A belt reducer at the back of a laser cutter stands on this piece, which sets its output shaft 78 mm above the machine frame. Datum: below the shaft's axis, in the middle of the housing's width, on the frame; x along the shaft, y rearward, z up.

Requirements:
- Carry the reducer's housing at z = 20. It stands on two legs, 13 to 21 mm either side of x = 0 and from y = 8 to 34, with M4 threads 10 mm deep at (±17, 14) and (±17, 28).
- Hold up the motor, 1.1 kg, centred over x = -56, y = 0.
- Resist 4.5 N m about the shaft, in either direction.
- Be fixed from below through wide holes in the frame, after the shaft has found its own line.
- Leave the frame's top clear of screw heads.
- 300 a year, indoors.

This is a spacer that must not tip, so I mill a plain block of 6061-T6, 100 x 60 x 20 mm. It is left bare.

The motor hangs to one side. The block therefore runs from x = -60 to 40, which puts the motor's centre at -56 above the foot instead of beyond it.

Two M6 threads, 12 mm deep and 80 mm apart, take bolts from under the frame. The wide frame holes let the foot shift until the shaft runs freely. The bolts lie on the centre line of the 60 mm width, so the shaft's torque adds 4,500 / 30 = 150 N, shared by the two.

Four M4 screws go up into the housing. Their heads are sunk 8 mm into the underside, so the foot sits flat. Two shallow grooves, 3 mm wide and 1 mm deep, run along the top.

The model, in build123d:

```python
"""Reducer foot. The origin is on the shaft's axis, 78 mm above the brief's datum: the frame is at z = -78."""

import math
from typing import NamedTuple
from build123d import *

COARSE = {3: 0.5, 4: 0.7, 5: 0.8, 6: 1.0}
CLEAR = {3: 3.4, 4: 4.5, 5: 5.5, 6: 6.6}
CAP_HEAD = {3: (5.5, 2.5), 4: (7, 3), 5: (8.5, 4)}  # ISO 4762: head, key
LEAD_IN = 0.5
TUBE_H = 45
AXIS_H = 33
REDUCER_W = 42
REDUCER_CHEEK = 8
REDUCER_REAR = 34
REDUCER_LEG = 8
FOOT_L, FOOT_W, FOOT_T, FOOT_OFF, FOOT_GROOVE = 100, 60, 20, (-10, 10), (3, 1)
UP = (0, 0, 1)
DOWN = (0, 0, -1)
ON, UNDER = (Align.CENTER, Align.CENTER, Align.MIN), (Align.CENTER, Align.CENTER, Align.MAX)
SHAFT_Z = TUBE_H + AXIS_H


def grid(xs, ys, zs):
    return [(x, y, z) for x in xs for y in ys for z in zs]


def pair(span):
    return (-span / 2, span / 2)


def at(point, way=UP, x=None):
    """A place whose z points along way."""
    return Plane(point, x_dir=x, z_dir=way).location


class Holes(NamedTuple):
    """Equal holes: their mouths, the way these look, and the diameter over depth."""

    mouths: list
    way: tuple
    d: float
    depth: float
    pitch: float = 0  # of its thread
    blind: bool = False
    fit: bool = False  # reamed or bored, with a lead-in
    counterbore: tuple = ()  # diameter, depth

    @property
    def core(self):
        return round(self.d - self.pitch, 2)

    @property
    def drilled(self):
        return self.depth + 2 * self.pitch * self.blind

    def places(self, sunk=0):
        """Where the screws' heads bear."""
        return [at(mouth, self.way) * Pos(0, 0, -sunk - (self.counterbore[1] if self.counterbore else 0)) for mouth in self.mouths]


def tapped(mouths, way, d, depth, blind=False, pitch=None):
    return Holes(mouths, way, d, depth, pitch or COARSE[d], blind)


def clearance(mouths, way, screw, depth, sunk=0):
    return Holes(mouths, way, CLEAR[screw], depth, counterbore=(math.floor(CAP_HEAD[screw][0] + 1.5), sunk) if sunk else ())


def cut(*patterns):
    """Takes the holes out of the piece that is being built."""
    for holes in patterns:
        mouths = [at(mouth, holes.way) for mouth in holes.mouths]
        with Locations(*[m * Pos(0, 0, -holes.depth) for m in mouths]):
            Cylinder(holes.d / 2, holes.depth + (0 if holes.fit else 0.5), align=ON, mode=Mode.SUBTRACT)
        with Locations(*mouths):
            if holes.drilled > holes.depth:
                Cylinder(holes.core / 2, holes.drilled, align=UNDER, mode=Mode.SUBTRACT)
            if holes.counterbore:
                Cylinder(holes.counterbore[0] / 2, holes.counterbore[1], align=UNDER, mode=Mode.SUBTRACT)
            if holes.fit:
                Cone(holes.d / 2, holes.d / 2 + LEAD_IN, LEAD_IN, align=UNDER, mode=Mode.SUBTRACT)


def block(xs, ys, zs, mode=Mode.ADD):
    """A box between two values on each axis."""
    with Locations((sum(xs) / 2, sum(ys) / 2, sum(zs) / 2)):
        Box(abs(xs[1] - xs[0]), abs(ys[1] - ys[0]), abs(zs[1] - zs[0]), mode=mode)


FOOT_TOP = FOOT_T - SHAFT_Z
REDUCER_FOOT_HOLES = tapped(grid(pair(REDUCER_W - REDUCER_CHEEK), (REDUCER_LEG + 6, REDUCER_REAR - 6), [FOOT_TOP]), DOWN, 4, 10, blind=True)
FOOT_X, FOOT_Y = [FOOT_OFF[0] + x for x in pair(FOOT_L)], [FOOT_OFF[1] + y for y in pair(FOOT_W)]
FOOT_GROOVES = (FOOT_Y[0] + 9, FOOT_Y[0] + 25)
FOOT_SCREWS = clearance([(x, y, -SHAFT_Z) for x, y, _ in REDUCER_FOOT_HOLES.mouths], DOWN, 4, FOOT_T, sunk=8)
FOOT_BENCH_HOLES = tapped(grid((FOOT_X[0] + 10, FOOT_X[1] - 10), [FOOT_OFF[1]], [-SHAFT_Z]), DOWN, 6, 12, blind=True)

with BuildPart() as foot:
    block(FOOT_X, FOOT_Y, (-SHAFT_Z, FOOT_TOP))
    for y in FOOT_GROOVES:
        block(FOOT_X, (y - FOOT_GROOVE[0] / 2, y + FOOT_GROOVE[0] / 2), (FOOT_TOP - FOOT_GROOVE[1], FOOT_TOP), Mode.SUBTRACT)
    cut(FOOT_SCREWS, FOOT_BENCH_HOLES)

result = foot.part
```
